Datum: vertical axis, z 0 at the seat on the juicer's base, x towards the handle.

- Collects, measures and pours juice: 1 litre to overflow, readable in millilitres and ounces.
- Base: seat out to radius 69.5. Inside it a deck, radius 66.8 and 5.5 high, rises at 25° inside radius 36 to a tower.
- The jug lifts off over a 26 mm wide spindle on that tower. No juice may reach the tower.
- Lock: ledges on the deck, z 3.3 to 5.5, radius 65 to 66.8. Two opposite lugs, 19° long, end up at 257° after a 21° clockwise turn. Pawl bumps at 262° reach radius 66.05. Up to 2 N m.
- Strainer: flange radius 69.5 on the rim, collar radius 67.7. Its hub leaves radius 20.1 below z 97, and its floor hangs 26 below the rim.
- Pulp lever: 7 wide, 3.8 to 7.6 below the rim, swings ±3° out to radius 84 over the handle. Two strainer keys there span 18.9.
- 200,000 a year.

The user must see the level, so the jug is clear SAN, moulded with an even wall of about 2.4 mm.

A centre tube lets the spindle through without a seal. It narrows to a 28.2 mm bore, which passes the 26 mm spindle, and ends at z 95. A notch in the wall lets the pulp lever out into the handle. Its floor, at z 93.4, is the lowest overflow, so excess juice leaves there and not down the tube. The volume is 13,450 mm² × 85 mm less 12 ml for the flare: 1.13 litres.

The handle is a U channel that opens away from the fingers, so its wall stays even. It leaves 28 × 78 mm for the hand, and its top guides the strainer's keys.

The lugs reach in to radius 65.3, 1.5 mm under the ledges, with notches for the bumps. Windows in the skirt let side slides form the lugs' tops. The scales are two rows of ticks, up to 900 ml and 28 oz. Ticks alone would miss the brief: with no figures or units, the user couldn't tell which row is which or what a tick stands for. So figures 4 mm high and 0.3 mm deep stand on the outer side of each row, where the ticks are at least 7.4 mm apart, with "ml" and "oz" above them.

The part in FreeCAD (millimetres):

```python
"""Jug."""

import FreeCAD as App
import Part
from FreeCAD import Vector
from math import cos, hypot, pi, radians, sin, tan

DRAFT = 0.6
WALL = 2
BASE_R = 69.5
JUG_H = 103
FLARE_R, FLARE_SLOPE = 36, 25  # the cone that braces the tower against a sideways push
LUG_AT = 257
LUG_ARC = 19
LUG_R = 65.3
LUG_H = 3
CLICK_AT, CLICK, CLICK_LEAD, CLICK_HOLD = 262, 0.75, 30, 62  # the bump's height, and its flanks for locking and for holding
JUG_TOP_R, JUG_WALL, JUG_FLOOR = 70.5, 2.4, 6
TUBE_R, TUBE_H = 17, 95  # its top stands above the full level
SPOUT_X, SPOUT_H = 81, 19
HANDLE_X, GRIP_X, HANDLE_W, HANDLE_LOW = 115, 98.5, 24, 3
OPENING_LOW, OPENING_HIGH, OPENING_LOW_R, OPENING_HIGH_R = 12.5, 91, 5, 10
HANDLE_TOP_R, HANDLE_TOP_ARC, HANDLE_LOW_R, HANDLE_LOW_ARC = 26, 57, 20, 55
TICK_ARC, TICK_H, TICK_DEPTH = 5, 0.6, 0.3
SCALES = [(271, 100, 9, 8.9, 100, "ml"), (263, 118.3, 7, -15.1, 4, "oz")]  # where it starts, ml a tick, ticks, x of its figures, figure a tick, unit
FIGURE_H, FIGURE_W, FIGURE_STEP = 4, 1.8, 3.2  # the width is between the middles of the strokes
STROKES = {  # paths over the keys of a number pad, with 1 2 3 at the foot and 7 8 9 at the top
    "0": "17821", "1": "28", "2": "785412", "3": "7821 45", "4": "745 82", "5": "874521", "6": "871254", "7": "782",
    "8": "17821 45", "9": "128745", "m": "1463 52", "l": "28", "o": "14521", "z": "4512", " ": "",
}
Z_AXIS = Vector(0, 0, 0), Vector(0, 0, 1)


def polar(r, angle):
    return r * cos(radians(angle)), r * sin(radians(angle))


def lean(height, angle=DRAFT):
    return abs(height) * tan(radians(angle))


def outline(*corners, plane="XZ", offset=0):
    """A face through corners (u, v) or (u, v, radius), on its plane."""
    place = {
        "XY": lambda u, v: Vector(u, v, offset),
        "XZ": lambda u, v: Vector(u, -offset, v),
        "YZ": lambda u, v: Vector(offset, u, v),
    }[plane]
    points = [place(*c[:2]) for c in corners]
    bends = []
    for k, corner in enumerate(corners):
        point = points[k]
        if len(corner) == 2:
            bends.append([point])
            continue
        radius = corner[2]
        back = (points[k - 1] - point).normalize()
        ahead = (points[(k + 1) % len(points)] - point).normalize()
        half = back.getAngle(ahead) / 2
        middle = (back + ahead).normalize() * (radius / sin(half) - radius)
        reach = radius / tan(half)
        bends.append([point + back * reach, point + middle, point + ahead * reach])
    edges = []
    for k, bend in enumerate(bends):
        edges.append(Part.LineSegment(bends[k - 1][-1], bend[0]).toShape())
        if len(bend) == 3:
            edges.append(Part.Arc(*bend).toShape())
    return Part.Face(Part.Wire(edges))


def sector(inner, outer, tip, root, start, end):
    """A part of a ring about z, between two angles; the radii hold at the height tip, and it is drafted from there."""
    more = lean(root - tip)
    section = outline((inner, tip), (outer, tip), (outer + more, root), (inner - more, root))
    return section.revolve(*Z_AXIS, end - start).rotated(*Z_AXIS, start)


def on_flare(r, foot):
    """A point (r, z) on a cone parallel to the tower's flare, which leaves the level at the height foot."""
    return r, foot + lean(FLARE_R - r, FLARE_SLOPE)


def click(play):
    """The pawl's bump seen from above, or with play the lug's notch."""
    crest, depth = LUG_R + CLICK + play, CLICK + 1
    hold, lead = -1.2 - play / 2, -0.4 + play
    return outline(
        (crest - depth, hold - lean(depth, 90 - CLICK_HOLD)),
        (crest, hold, 0.3),
        (crest, lead, 0.5),
        (crest - depth, lead + lean(depth, 90 - CLICK_LEAD)),
        plane="XY",
    )


def spout(inset):
    """The beak: a rounded V that slides down into the jug's wall."""
    vee = outline(
        (-SPOUT_X - 2 + inset, 0, 5), (-SPOUT_X + 18 + inset, -20), (-SPOUT_X + 18 + inset, 20),
        plane="XY", offset=JUG_H,
    )
    return vee.extrude(Vector(SPOUT_X - JUG_TOP_R, 0, -SPOUT_H) * 1.4)


def channel(inset):
    """The handle's U section where it leaves the top of the jug."""
    half, low, high = HANDLE_W / 2 - inset, OPENING_HIGH + inset, OPENING_HIGH + 28
    side = [(half, low + lean(half, 1.5), 5 - inset), (half + lean(high - low, 1), high)]
    return outline((0, low), *side, *[(-c[0], *c[1:]) for c in side[::-1]], plane="YZ", offset=LUG_R)


def lug_window():
    # The skirt is open over each lug, so that a side slide can form the lug's top and its lead-in
    left, right = polar(BASE_R, LUG_AT)[0], polar(BASE_R, LUG_AT + LUG_ARC)[0] + 0.2
    low, high = LUG_H - 0.15, JUG_FLOOR + 0.25
    depth, slope = 8, 0.6 / 6
    wires = []
    for y in (0, depth):
        inset = lean(y, 1.5)
        rise = inset * hypot(1, slope)  # of the sloping edge
        window = outline(
            (left + inset, low - 0.6 + slope * inset + rise),
            (left + 6 + (inset - rise) / slope, low + inset),
            (right - inset, low + inset),
            (right - inset, high - inset),
            (left + inset, high - inset),
            offset=JUG_TOP_R - y,
        )
        wires.append(window.OuterWire)
    return Part.makeLoft(wires, True, True)


def stroke(x1, z1, x2, z2):
    """A bar as thick as a tick between two points, straight out through the front, so that the mould's side can leave it."""
    half = TICK_H / 2 / hypot(x2 - x1, z2 - z1)
    a, b = half * (x2 - x1), half * (z2 - z1)
    if a * b == 0:  # upright and level bars fill the corners
        x1, z1, x2, z2 = x1 - a, z1 - b, x2 + a, z2 + b
    face = outline((x1 + b, z1 - a), (x2 + b, z2 - a), (x2 - b, z2 + a), (x1 - b, z1 + a))
    return face.extrude(Vector(0, -JUG_TOP_R - 1, 0))


def lettering(text, x, z):
    """The strokes of a text that starts at x, with its middle at the height z."""
    strokes = []
    for k, sign in enumerate(text):
        for path in STROKES[sign].split():
            keys = [int(key) - 1 for key in path]
            points = [
                (x + k * FIGURE_STEP + key % 3 * FIGURE_W, z + (key // 3 - 1) * (FIGURE_H - TICK_H) / 2)
                for key in keys
            ]
            strokes += [stroke(*p, *q) for p, q in zip(points, points[1:])]
    return strokes


inner, top = BASE_R - JUG_WALL, JUG_FLOOR + JUG_WALL

# Handle: a channel that opens away from the fingers
high_x, high_z = GRIP_X - OPENING_HIGH_R, OPENING_HIGH - OPENING_HIGH_R
low_x, low_z = GRIP_X - OPENING_LOW_R, OPENING_LOW + OPENING_LOW_R
high_bend, low_bend = polar(OPENING_HIGH_R, 45), polar(OPENING_LOW_R, -45)
opening = Part.Wire([
    curve.toShape()
    for curve in (
        Part.LineSegment(Vector(LUG_R, 0, OPENING_HIGH), Vector(high_x, 0, OPENING_HIGH)),
        Part.Arc(
            Vector(high_x, 0, OPENING_HIGH),
            Vector(high_x + high_bend[0], 0, high_z + high_bend[1]),
            Vector(GRIP_X, 0, high_z),
        ),
        Part.LineSegment(Vector(GRIP_X, 0, high_z), Vector(GRIP_X, 0, low_z)),
        Part.Arc(
            Vector(GRIP_X, 0, low_z),
            Vector(low_x + low_bend[0], 0, low_z + low_bend[1]),
            Vector(low_x, 0, OPENING_LOW),
        ),
        Part.LineSegment(Vector(low_x, 0, OPENING_LOW), Vector(LUG_R, 0, OPENING_LOW)),
    )
])
section = channel(0).cut(channel(JUG_WALL)).Faces[0]
upper_x = HANDLE_X - polar(HANDLE_TOP_R, HANDLE_TOP_ARC)[1]
lower_x = HANDLE_X - polar(HANDLE_LOW_R, HANDLE_LOW_ARC)[1]
upper = [
    Vector(upper_x + v, 0, JUG_H - HANDLE_TOP_R + u)
    for u, v in (polar(HANDLE_TOP_R, HANDLE_TOP_ARC / 2), polar(HANDLE_TOP_R, HANDLE_TOP_ARC))
]
lower = [
    Vector(lower_x + v, 0, HANDLE_LOW + HANDLE_LOW_R - u)
    for u, v in (polar(HANDLE_LOW_R, HANDLE_LOW_ARC / 2), polar(HANDLE_LOW_R, HANDLE_LOW_ARC))
]
side_wire = Part.Wire([
    curve.toShape()
    for curve in (
        Part.LineSegment(Vector(0, 0, JUG_H), Vector(upper_x, 0, JUG_H)),
        Part.Arc(Vector(upper_x, 0, JUG_H), *upper),
        Part.LineSegment(upper[1], lower[1]),
        Part.Arc(lower[1], lower[0], Vector(lower_x, 0, HANDLE_LOW)),
        Part.LineSegment(Vector(lower_x, 0, HANDLE_LOW), Vector(0, 0, HANDLE_LOW)),
        Part.LineSegment(Vector(0, 0, HANDLE_LOW), Vector(0, 0, JUG_H)),
    )
])
side = Part.Face(side_wire).translated(Vector(0, -HANDLE_W, 0)).extrude(Vector(0, 2 * HANDLE_W, 0))
back_face = max(side.Faces, key=lambda face: face.CenterOfMass.x)
side = side.makeFillet(4, [edge for edge in back_face.Edges if abs(edge.CenterOfMass.y) < 1])
handle = opening.makePipeShell([section.OuterWire], True, False, 1).common(side)
rims = [
    edge
    for face in handle.Faces if face.CenterOfMass.x > HANDLE_X - 0.001
    for edge in face.Edges if edge.Length > HANDLE_W
]
handle = handle.makeFillet(0.9, rims)

# Lug: with a lead-in and a notch for the pawl's bump
lead_in = outline((LUG_R - 1, -1), (LUG_R + 0.8, -1), (LUG_R - 0.1, 3), plane="XY")
lug = (
    sector(LUG_R, inner + 1, LUG_H + 1, 0, 0, LUG_ARC)
    .cut(lead_in.extrude(Vector(0, 0, JUG_FLOOR)))
    .cut(click(0.1).extrude(Vector(0, 0, JUG_FLOOR)).rotated(*Z_AXIS, CLICK_AT - LUG_AT))
)

tube_top = TUBE_R - lean(TUBE_H - top)
hollow = outline(
    (0, JUG_H),
    (JUG_TOP_R - JUG_WALL, JUG_H),
    (inner + 0.1, top, 1.5),
    (FLARE_R + 0.5, top, 3),
    (*on_flare(TUBE_R, top + 0.25), 2),
    (tube_top, TUBE_H),
    (tube_top - WALL, TUBE_H),
    (*on_flare(TUBE_R - WALL, JUG_FLOOR), 3),
    (FLARE_R, JUG_FLOOR, 5),
    (inner - 0.1, JUG_FLOOR, 0.4),
    (inner, 0),
    (0, 0),
).revolve(*Z_AXIS, 360)
jug = (
    outline((0, 0), (BASE_R, 0), (JUG_TOP_R, JUG_H), (0, JUG_H))
    .revolve(*Z_AXIS, 360)
    .fuse(spout(0))
    .fuse(handle)
    .cut(hollow)
    .cut(spout(JUG_WALL + 0.8))
    .cut(channel(JUG_WALL).extrude(Vector(JUG_TOP_R - LUG_R + 1, 0, 0)))  # notch for the pulp lever
)
for angle in (0, 180):
    jug = jug.fuse(lug.rotated(*Z_AXIS, LUG_AT + angle))
    jug = jug.cut(lug_window().rotated(*Z_AXIS, angle))

# Millilitre and ounce scales
area = pi * (((BASE_R + JUG_TOP_R) / 2 - JUG_WALL) ** 2 - TUBE_R**2)
flare = pi * lean(FLARE_R - TUBE_R, FLARE_SLOPE) * (FLARE_R - TUBE_R) * (FLARE_R + 2 * TUBE_R) / 3
core = outline(  # what the figures leave whole
    (0, 0), (BASE_R - TICK_DEPTH, 0), (JUG_TOP_R - TICK_DEPTH, JUG_H), (0, JUG_H)
).revolve(*Z_AXIS, 360)
for start, ml, count, figures_x, step, unit in SCALES:
    heights = [top + (1000 * ml * (k + 1) + flare) / area for k in range(count + 1)]  # the last is the unit's
    ticks = []
    for z in heights[:-1]:
        r = BASE_R + (JUG_TOP_R - BASE_R) * z / JUG_H
        tick = outline(
            (r - TICK_DEPTH, z - TICK_H / 2),
            (r + TICK_DEPTH, z - TICK_H / 2),
            (r + TICK_DEPTH, z + TICK_H / 2),
            (r - TICK_DEPTH, z + TICK_H / 2),
        )
        ticks.append(tick.revolve(*Z_AXIS, TICK_ARC).rotated(*Z_AXIS, start))
    texts = [f"{step * (k + 1):2}" for k in range(count)] + [unit]
    strokes = [s for text, z in zip(texts, heights) for s in lettering(text, figures_x, z)]
    figures = strokes[0].fuse(strokes[1:]).cut(core)
    jug = jug.cut(ticks).cut(figures)

result = jug.removeSplitter()
Part.show(result)
```
